An angle sensor reads a small magnet at the end of a motor's steel shaft. Design what carries the magnet. Distances run rearward from the shaft's end.
- The shaft's last part is 7.96 mm in diameter. It has a flat, 0.5 mm deep and 6 mm long, whose middle lies at -4 mm; the flat must fix the angle.
- The magnet is a disc of 6 x 2.5 mm, magnetised across, and is glued in. Its rear face must stand at 5.3 mm.
- Steel near the magnet would weaken and bend its field.
- A part with a 20 mm bore is later slid over the holder from behind.
- It must come off for service. Speed 3,800 rpm, up to 120 C; 1,000 a year.

I turn it from brass, which leaves the field alone. It goes 8 mm onto the shaft and stops on an inner shoulder, so its length, 8 + 5.3 = 13.3 mm, puts the magnet at its distance with nothing to adjust. Between the shaft's end and the magnet 2.8 mm stay free of steel.

The magnet sits in a pocket of 6.05 mm, as deep as the magnet is thick. A 4 mm hole joins pocket and shaft bore, so trapped air can't lift the magnet off its glue.

One M3 set screw, 4 mm from the front end, meets the middle of the flat and fixes the angle. The 17 mm outside gives that screw a 4.5 mm wall: a 4 mm long screw has a good thread, ends 1 mm below the surface, and the 20 mm bore still passes with 1.5 mm all round.

CAD program (FreeCAD, mm):

```python
"""Magnet holder. z points rearward from its front end, which lies at -8 mm, so the shaft's end is at z = 8."""

import FreeCAD as App
import Part
from FreeCAD import Vector

EDGE = 0.5
ENCODER_STUB_D = 8
HOLDER_D, HOLDER_SEAT, HOLDER_L, HOLDER_SCREW, ENCODER_MAGNET = 17, 8, 13.3, (3, 4), (6, 2.5)


def half_section(outside, inside):
    points = [Vector(d / 2, 0, z) for d, z in outside + inside[::-1]]
    return Part.Face(Part.makePolygon(points + points[:1]))


MAGNET_SEAT_D, HOLDER_VENT_D = ENCODER_MAGNET[0] + 0.05, 4
HOLDER_OUTSIDE = [
    (HOLDER_D - 2 * EDGE, 0),
    (HOLDER_D, EDGE),
    (HOLDER_D, HOLDER_L - EDGE),
    (HOLDER_D - 2 * EDGE, HOLDER_L),
]
HOLDER_INSIDE = [
    (ENCODER_STUB_D + 2 * 0.3, 0),
    (ENCODER_STUB_D, 0.3),
    (ENCODER_STUB_D, HOLDER_SEAT),
    (HOLDER_VENT_D, HOLDER_SEAT),
    (HOLDER_VENT_D, HOLDER_L),
]

holder = half_section(HOLDER_OUTSIDE, HOLDER_INSIDE).revolve(Vector(0, 0, 0), Vector(0, 0, 1), 360)
magnet_seat = Part.makeCylinder(MAGNET_SEAT_D / 2, ENCODER_MAGNET[1] + 1, Vector(0, 0, HOLDER_L - ENCODER_MAGNET[1]))
screw_hole = Part.makeCylinder(HOLDER_SCREW[0] / 2, HOLDER_D, Vector(0, 0, HOLDER_SEAT / 2), Vector(0, 1, 0))
holder = holder.cut(magnet_seat).cut(screw_hole)

result = holder
Part.show(result)
```
